A quadcopter lands on the ends of its four arms, and hits things with them. This piece is the foot and bumper for one arm end.

Datum: motor axis, arm's underside z = 0, x outward. The arm is 6 mm thick. Its end has corners (x, y, radius): (-16, -6, 8), (-8, -10.4, 4), (11, -10.4, 4.5), (12.5, 0, 5), (19, 5, 2.5), (19, 10.4, 2.5), (-8, 10.4, 4), (-16, 6, 8); inward of that it is 12 wide. Four M3 x 10 screws on a 19 mm circle, at 45 degrees to x, come up through the arm into the motor and need 3 mm of thread there, with thread lock. Their heads are 5.7 across. They must keep the motor tight for good.

The craft's lowest other piece hangs 7.4 mm below z = 0. A hard landing can put all 1.8 kg on one foot. -10 to 40 C, 6,000 a year.

It has to give on impact and spring back, so it is injection moulded in TPU. A 1.5 mm wall wraps the arm's end with 0.1 mm of play and stands 0.6 mm above its top, so the rim meets an obstacle before the arm does. The wall is open toward the root, and the guard goes on from below.

The motor's own screws hold it, but soft TPU under all four heads would creep and let the motor loosen. So two opposite heads pass through wells and bear on the arm itself. The other two clamp a 1 mm floor of TPU, which leaves 10 - 6 - 1 = 3 mm of thread. Their grip fades as the floor creeps, and the thread lock keeps them from backing out.

The foot is a rounded cone reaching 7.5 mm down, just past the lowest neighbour. That 0.1 mm counts only at rest: to stop 1.8 kg from 1 m/s within it would take 9 kN, so in a hard landing the foot gives by far more and the neighbour strikes too. That is the antenna holder under the nose, of soft TPU as well, so it gives in its turn. A tapered hollow in its middle thins the lump of plastic and leaves 2.5 mm at the tip. Around the hollow, between the screw wells, the foot is still up to 5.2 mm thick, against 2 mm in the floor. That sets the cooling time and may sink a little, which a foot can bear.

The model, in CadQuery:

```python
"""Arm guard A."""

import math
import cadquery as cq

DRAFT, SHUT_OFF = 1, 3  # degrees on the moulded pieces
M3_CLEAR = 3.3
ARM_Z = 7.5
ARM_T = 6
ARM_W = 12
PAD = [(-16, -6, 8), (-8, -10.4, 4), (11, -10.4, 4.5), (12.5, 0, 5), (19, 5, 2.5), (19, 10.4, 2.5), (-8, 10.4, 4), (-16, 6, 8)]
MOTOR_PCD, SHAFT_WINDOW = 19, 8  # the 19 x 19 M3 motor pattern, measured through the centre
MOTOR_HOLES = [(MOTOR_PCD / 2 * math.cos(a), MOTOR_PCD / 2 * math.sin(a)) for a in map(math.radians, (45, 135, 225, 315))]
GUARD_FLOOR, GUARD_WALL, GUARD_PLAY, GUARD_OPEN, GUARD_TAIL = 2, 1.5, 0.1, -7.5, -16
GUARD_PROUD, GUARD_RIM_R, GUARD_HEEL_R, GUARD_TAIL_T = 0.6, 0.7, 1.2, 1
FOOT_TOP_D, FOOT_TIP_D, FOOT_TIP_R = 22, 7.5, 4
SCREW_WELL, SCREW_FLOOR = 6.2, 1  # two motor screws bear on the arm itself, and two hold the guard by a thin floor


def tan(degrees):
    return math.tan(math.radians(degrees))


def rounded(corners, plane="XY"):
    """A closed outline from corners (x, y) or (x, y, radius); the first corner is sharp."""
    outline = cq.Workplane(plane).moveTo(*corners[0])
    for before, corner, after in zip(corners, corners[1:], corners[2:] + corners[:1]):
        if len(corner) == 2:
            outline = outline.lineTo(*corner)
            continue
        here, radius = cq.Vector(*corner[:2]), corner[2]
        back = (cq.Vector(*before[:2]) - here).normalized()
        on = (cq.Vector(*after[:2]) - here).normalized()
        half = back.getAngle(on) / 2
        reach, bulge = radius / math.tan(half), radius / math.sin(half) - radius
        start = here + back * reach
        middle = here + (back + on).normalized() * bulge
        end = here + on * reach
        outline = outline.lineTo(start.x, start.y).threePointArc((middle.x, middle.y), (end.x, end.y))
    return outline.close()


def turned(profile):
    return rounded(profile, "XZ").revolve(360, (0, 0), (0, 1))


def guard_hollow():
    depth = ARM_Z - 2.5
    return cq.Workplane(obj=cq.Solid.makeCone(1.5, SHAFT_WINDOW / 2, depth, cq.Vector(0, 0, -depth)))


def make_guard_a():
    """For the rear left and front right arms; z = 0 is the arm's underside."""
    seat = [(-30, -ARM_W / 2), *PAD, (-30, ARM_W / 2)]
    skin, height = GUARD_PLAY + GUARD_WALL, ARM_T + GUARD_PROUD

    wall = (
        rounded(seat)
        .offset2D(skin)
        .extrude(height, taper=DRAFT)
        .faces(">Z")
        .edges()
        .fillet(GUARD_RIM_R)
        .cut(rounded(seat).offset2D(GUARD_PLAY).extrude(height, taper=-0.6))
    )
    lean = 10 * tan(SHUT_OFF)
    opening = (
        cq.Workplane("XZ")
        .polyline([(GUARD_OPEN - lean, -10), (GUARD_OPEN + lean, 10), (-40, 10), (-40, -10)])
        .close()
        .extrude(20, both=True)
    )
    wall = wall.cut(opening)

    side = [(GUARD_TAIL, 0), (GUARD_TAIL, -GUARD_TAIL_T, 0.5), (-FOOT_TOP_D / 2 - 0.5, -GUARD_FLOOR), (30, -GUARD_FLOOR), (30, 0)]
    foot = [(0, -ARM_Z), (FOOT_TIP_D / 2, -ARM_Z, FOOT_TIP_R), (FOOT_TOP_D / 2 - 0.5, -GUARD_FLOOR), (0, -GUARD_FLOOR)]
    guard = (
        rounded(seat)
        .offset2D(skin)
        .extrude(-GUARD_FLOOR)
        .faces("<Z")
        .edges()
        .fillet(GUARD_HEEL_R)
        .intersect(rounded(side, "XZ").extrude(20, both=True))
        .union(wall)
        .union(turned(foot))
    )
    for k, (x, y) in enumerate(MOTOR_HOLES):
        bottom = cq.Vector(x, y, -SCREW_FLOOR * (k % 2) - ARM_Z)
        guard = guard.cut(cq.Workplane(obj=cq.Solid.makeCone(SCREW_WELL / 2 + 0.15, SCREW_WELL / 2, ARM_Z, bottom)))
    guard = guard.cut(cq.Workplane("XY").pushPoints(MOTOR_HOLES).circle(M3_CLEAR / 2).extrude(ARM_Z, both=True))
    return guard.cut(guard_hollow())


result = make_guard_a()
```
